Please design the lower plate of a caged four-rotor drone frame. Datum: its centre, x across, y forward, mm. Propellers of 177.8 turn above it about (±147, ±107.5) and must come out downward past it. M3 posts meet it at (±55, ±179), (±55, ±56), (±228, ±39), (±136, 0), and 101 from each propeller axis, at 0, 36.2 and 90° outward from x. At this last group, bumpers with 2 mm studs 10 either side grip a 3 mm edge 6.5 outboard. Each can push 650 N inward, or one 180 N upward. Feet 20 across, loaded with 30 N each, go at (±49.5, ±158) and (0, ±71). Sensor holders take M3 screws at (±30, ±180 and ±143), (±40, ±168, ±143, ±102 and ±61), (±106, 0), (±166, 0), (±15, ±66.5), (±7.5, ±50), (±40, ±25), (±40, 0) and (±150, 0). Antennas need 6.5 mm holes at (0, ±178). Hands must reach circuit boards above the middle. We need 100 a year, cheaply, for indoor use.

Propellers have to pass, so the four rings are left fully open at 189 mm, 5.6 mm clear all round, with rims 13 mm wide, narrowing to 7.5 mm beside the side windows and 8.3 mm beside the web windows. I drew the plate for routing from 3 mm quasi-isotropic carbon laminate: the bumpers set the thickness, their knocks set the material, and routing needs no tooling.

A 66 x 92 mm hatch with 14 mm corners opens the middle to a hand. Three ovals of 79 x 23 mm towards each end save weight and give more access. At a pitch of 33 mm they leave 10 mm bars. Between hatch and first oval, 34 mm of plate remains for the foot at y ±71, whose edge overhangs the oval by a harmless 1 mm.

Open rings are the weak point. A free ring under 650 N would see 0.318 x 650 x 101 / 83 = about 250 MPa at a post hole. The deck and the neighbouring rings relieve it, but not enough for phenolic, the cheaper sheet: with half the ring held rigid, 0.151 x 650 x 101 / 83 = about 120 MPa would still remain at the hole. At the held end, which for a diagonal bumper lies where the rim is 7.5 mm wide, bending and thrust make 0.111 x 650 x 101 / 28 + 325 / 22.5 = about 275 MPa. Phenolic breaks at 100 to 150 MPa, so it would miss the 650 N at a bumper. Quasi-isotropic carbon breaks at 400 MPa or more, over 1.4 times the highest of these stresses, so I chose it.

Carbon sheet costs several times as much as phenolic, and the plate weighs about 280 g in it, a tenth more. It also conducts and blocks radio: the antennas must stand out past the plate, and no bare board or lead may touch it. The router needs dust extraction.

The part in build123d (millimetres):

```python
"""Bottom plate."""

import math
from build123d import *

ROTOR_X, ROTOR_Y = 147, 107.5  # rotor axes from the centre
GUARD_R, RIM_R = 94.5, 107.5  # 5.6 clear of a 177.8 mm propeller
DIAGONAL = math.degrees(math.atan2(ROTOR_Y, ROTOR_X))
PLATE_T = 3  # quasi-isotropic carbon laminate; the bumpers grip this thickness
END_Y, END_BLEND = 193.5, 200  # front and rear edge, and its blend into the rings
SIDE_X, SIDE_BLEND = 237.5, 120
PIP_R, PIP_HIGH = 2.5, 1.3  # pip at the middle of each side edge
CORNER_R = 1.5  # smallest inside corner
M3_CLEAR = 3.2
SIDE_WINDOW_X, SIDE_WINDOW_RING, SIDE_WINDOW_TIP_R, SIDE_WINDOW_R = 224, 102, 11, 8
WEB_WINDOW_X, WEB_WINDOW_W, WEB_WINDOW_L, WEB_WINDOW_R = 62.5, 36, 52, (8, 21)
INNER_POSTS = [(55, 179), (55, 56), (228, 39), (136, 0)]
RIM_POST_R, RIM_POST_ANGLES = (GUARD_R + RIM_R) / 2, (0, DIAGONAL, 90)
DETENT_D, DETENT_PITCH = 2, 20  # a hole on each side of a rim standoff locates its bumper
LEAD_HOLE_D = 9.5
HATCH_W, HATCH_L, HATCH_R = 66, 92, 14
OVAL_W, OVAL_L, OVAL_Y, OVAL_PITCH, OVALS = 79, 23, 124.5, 33, 3
VENT_X, VENT_PITCH, VENTS = 50, 14, 4
ANTENNA_D, ANTENNA_Y = 6.5, 178
SKIDS = [(49.5, 158), (0, 71)]
WEB_PORT = [(106, 0), (166, 0)]
BOTTOM_END_PORT = [(30, 180), (30, 143)]
DECK_PORTS = [(40, 168), (40, 143), (40, 102), (40, 61)]
SENSOR_HOLES = [(15, 66.5), (7.5, 50), (40, 25), (40, 0), (150, 0)]
QUARTERS = [(1, 1), (-1, 1), (-1, -1), (1, -1)]


def fourfold(points):
    """Points of one quarter, with their mirror images in the other three."""
    return list(dict.fromkeys((sx * x, sy * y) for x, y in points for sx, sy in QUARTERS))


def rim_posts():
    """X, Y and outward direction of the twelve standoffs on the rims."""
    posts = []
    for sx, sy in QUARTERS:
        for angle in RIM_POST_ANGLES:
            dx, dy = sx * math.cos(math.radians(angle)), sy * math.sin(math.radians(angle))
            posts.append((sx * ROTOR_X + RIM_POST_R * dx, sy * ROTOR_Y + RIM_POST_R * dy, math.degrees(math.atan2(dy, dx))))
    return posts


ROTORS = fourfold([(ROTOR_X, ROTOR_Y)])
PLAIN_POSTS = fourfold(INNER_POSTS)
POSTS = [(x, y, 0) for x, y in PLAIN_POSTS] + rim_posts()


def plate_blank():
    """The plate with its rings still closed: four discs blended into one outline, less the side and web windows, the standoff and web holes and the detents."""
    tip_angle = math.asin(ROTOR_Y / (SIDE_WINDOW_RING + SIDE_WINDOW_TIP_R))
    tip_x, tip_y = ROTOR_X + SIDE_WINDOW_RING * math.cos(tip_angle), ROTOR_Y - SIDE_WINDOW_RING * math.sin(tip_angle)
    corner_y = ROTOR_Y - math.sqrt(SIDE_WINDOW_RING**2 - (SIDE_WINDOW_X - ROTOR_X) ** 2)
    with BuildSketch() as side_window:
        with BuildLine():
            RadiusArc((tip_x, tip_y), (SIDE_WINDOW_X, corner_y), -SIDE_WINDOW_RING)
            mirror(about=Plane.XZ)
            RadiusArc((tip_x, tip_y), (tip_x, -tip_y), -SIDE_WINDOW_TIP_R)
            Line((SIDE_WINDOW_X, -corner_y), (SIDE_WINDOW_X, corner_y))
        make_face()
        fillet(side_window.vertices().group_by(Axis.X)[-1], SIDE_WINDOW_R)
    with BuildSketch() as web_window:
        with Locations((WEB_WINDOW_X, 0)):
            Rectangle(WEB_WINDOW_W, WEB_WINDOW_L, align=(Align.MIN, Align.CENTER))
        fillet(web_window.vertices().group_by(Axis.X)[0], WEB_WINDOW_R[0])
        fillet(web_window.vertices().group_by(Axis.X)[-1], WEB_WINDOW_R[1])
    with BuildSketch() as blank:
        Rectangle(2 * ROTOR_X, 2 * END_Y)
        Rectangle(2 * SIDE_X, 2 * ROTOR_Y)
        with Locations(*ROTORS):
            Circle(RIM_R)
        fillet([v for v in blank.vertices() if math.isclose(abs(v.Y), END_Y)], END_BLEND)
        fillet([v for v in blank.vertices() if math.isclose(abs(v.X), SIDE_X)], SIDE_BLEND)
        with Locations(*fourfold([(SIDE_X + PIP_HIGH - PIP_R, 0)])):
            Circle(PIP_R)
        fillet([v for v in blank.vertices() if math.isclose(abs(v.X), SIDE_X) and abs(v.Y) < PIP_R], CORNER_R)
        with PolarLocations(0, 2):
            add([side_window.sketch, web_window.sketch], mode=Mode.SUBTRACT)
        with Locations(*[(x, y) for x, y, _ in POSTS], *fourfold(WEB_PORT)):
            Circle(M3_CLEAR / 2, mode=Mode.SUBTRACT)
        with Locations(*[Location((x, y), turn) for x, y, turn in rim_posts()]), GridLocations(0, DETENT_PITCH, 1, 2):
            Circle(DETENT_D / 2, mode=Mode.SUBTRACT)
    return blank.sketch


blank = plate_blank()
with BuildPart() as plate:
    with BuildSketch():
        add(blank)
        with Locations(*ROTORS):
            Circle(GUARD_R, mode=Mode.SUBTRACT)
        RectangleRounded(HATCH_W, HATCH_L, HATCH_R, mode=Mode.SUBTRACT)
        with Locations(*fourfold([(0, OVAL_Y)])), GridLocations(0, OVAL_PITCH, 1, OVALS):
            Ellipse(OVAL_W / 2, OVAL_L / 2, mode=Mode.SUBTRACT)
        with GridLocations(2 * VENT_X, VENT_PITCH, 2, VENTS):
            Circle(LEAD_HOLE_D / 2, mode=Mode.SUBTRACT)
        with Locations(*fourfold([(0, ANTENNA_Y)])):
            Circle(ANTENNA_D / 2, mode=Mode.SUBTRACT)
        with Locations(*fourfold(SKIDS + BOTTOM_END_PORT + DECK_PORTS + SENSOR_HOLES)):
            Circle(M3_CLEAR / 2, mode=Mode.SUBTRACT)
    extrude(amount=PLATE_T)

result = plate.part
```
